A lock nut on a 5 mm shaft has to clamp the inner ring of a ball bearing that lies deeper in its housing. Your part carries the force across. Take the bearing's end face as datum.

The nut's face is 4.4 mm from it. The inner ring's face runs from 5.3 to 8.1 mm diameter; the cage and outer ring beyond it must not be touched. For the first 1.4 mm from the bearing the housing closes in to a 10.6 mm hole, and we want little dust to get through there. Past that there is room up to 16 mm.

The clamp force is about 1,000 N, and everything turns with the shaft at up to 11,400 rpm. Out-of-square faces would bend the shaft. Quantity: 12,000 a year.

This is a short sleeve in compression, so what matters is square faces. I turn and ream it from C45 bar to 5.02 mm, a close sliding fit on the shaft, and grind both ends parallel at 4.4 mm. It is blackened against rust.

The body is 10.2 mm outside. In the 10.6 mm hole that leaves a gap of 0.2 mm all round, which keeps most dust out without rubbing.

A body that wide would sit right over the cage, so the bearing end steps down to a nose of 7.5 mm, 0.4 mm long. Only the nose touches, and only the inner ring. Inside its 0.3 mm chamfer it has about 19 mm² of face, so 1,000 N presses with some 52 MPa, which is low for both steels.

CAD program (FreeCAD, mm):

```python
"""Spacer. x = 0 is its end at the nut; the nose meets the bearing's end face, the brief's datum, at x = 4.4.
SHOULDER_X and LOCK_NUT_X are places along the shaft, and serve only to work out the length."""

import FreeCAD as App
import Part
from FreeCAD import Vector

LEAD_IN = 0.3
SHOULDER_X = -0.6
BEARING_W = 4
SPACER_OD, SPACER_ID = 10.2, 5.02  # the outside is a gap seal in the housing's 10.6 mm hole
SPACER_NOSE_D, SPACER_NOSE_L = 7.5, 0.4  # bears on the inner ring only
LOCK_NUT_W = 5
LOCK_NUT_X = -18
SEAT_END = SHOULDER_X - 2 * BEARING_W


def turned(outline):
    """A solid of revolution about x, from points (x, diameter)."""
    points = [Vector(x, d / 2, 0) for x, d in outline]
    profile = Part.Face(Part.makePolygon(points + points[:1]))
    return profile.revolve(Vector(0, 0, 0), Vector(1, 0, 0), 360)


length, c = SEAT_END - LOCK_NUT_X - LOCK_NUT_W, LEAD_IN
spacer = turned([(0, SPACER_ID), (0, SPACER_OD), (length - SPACER_NOSE_L, SPACER_OD), (length - SPACER_NOSE_L, SPACER_NOSE_D), (length, SPACER_NOSE_D),
                 (length, SPACER_ID + 2 * c), (length - c, SPACER_ID)])

result = spacer
Part.show(result)
```
